Design the shaft of a small cord winch, 100 a year. Distances are along the axis from midway between its two bearings.

The bearings are sintered bushes with an 8 mm bore, reaching from 60 to 68 mm on either side. Between them sits a drum with its cord 2 mm behind the middle, fixed by a 3 mm spring pin 20 mm in front of it. Outside the front bush is a gear 18 mm long, starting at 68.2 mm; its own 3 mm pin is at 82.2 mm. Both hubs have 8 mm bores.

The cord pulls with up to 58 N at a radius of 19 mm, so the torque reaches 1.1 N m. The pinion pushes on the gear with up to 56 N, 74 mm out. It turns at 114 rpm for seconds at a time, in a dry but cool cabinet. The hubs are pushed on by hand.

Bushes and hubs all have the same bore, so a plain bar without shoulders will do. I saw it from bright C45, drill it in a jig and grind it to 7.95 mm, a running fit in the bushes. A film of oil protects it.

It runs from the rear bush's outer end to the gear's outer face: 68 + 86.2 = 154.2 mm. The ends have 0.5 mm chamfers, so the hubs start easily and don't scrape the bushes.

The two 3 mm cross holes lie in the same plane. The one under the drum, at 20 mm, is the weakest place. The front bush carries 28 N, which bends the shaft there with 28 x 44 = 1,230 N mm. The gear adds 56 x 10 x 84 / 128 = 370. With 17.7 mm³ left in the worst direction, bending reaches 90 MPa. C45 has ample reserve, so the bushes' bore can set the diameter.

CAD program (CadQuery, mm):

```python
"""Drum shaft."""

import cadquery as cq

PLAY = 0.2  # end play of what turns
FIT = 0.05  # a running fit, off the shaft
LEAD_IN = 0.5  # chamfer on the ends of shafts and at the mouths of their bores
BUSH_BORE, BUSH_L, BUSH_FLANGE_T = 8, 8, 2  # sintered bush 8 x 12 x 8, sold 0.04 over its reamed seat and drawn to size
AXLE_D = BUSH_BORE - FIT
CROSS_PIN = 3
COG_W = 10
COG_HUB = 8
COG_L = COG_W + COG_HUB
CAR_IN = 62
X_WHEEL_Y = CAR_IN - BUSH_FLANGE_T - PLAY
AXLE_END = CAR_IN + BUSH_L - BUSH_FLANGE_T
GEAR_Y = -AXLE_END - PLAY  # where the gear's teeth begin, counted toward the rear; the shaft's z runs to the front
DRUM_W = 22
DRUM_FLANGE = 3
DRUM_Y = 2


def length(ends):
    return ends[1] - ends[0]


DRUM_HUB = X_WHEEL_Y + DRUM_Y - DRUM_W / 2 - DRUM_FLANGE
DRUM_PIN = DRUM_HUB - 8
COG_PIN = COG_W + COG_HUB / 2
DRUM_SHAFT_PINS = [X_WHEEL_Y - DRUM_PIN, COG_PIN - GEAR_Y]
ends = (-AXLE_END, COG_L - GEAR_Y)
pins = DRUM_SHAFT_PINS

pin_holes = (
    cq.Workplane("YZ")
    .pushPoints([(0, z) for z in pins])
    .circle(CROSS_PIN / 2)
    .extrude(AXLE_D, both=True)
)

shaft = (
    cq.Workplane("XY")
    .workplane(offset=ends[0])
    .circle(AXLE_D / 2)
    .extrude(length(ends))
    .edges("%CIRCLE")
    .chamfer(LEAD_IN)
    .cut(pin_holes)
)

result = shaft
```
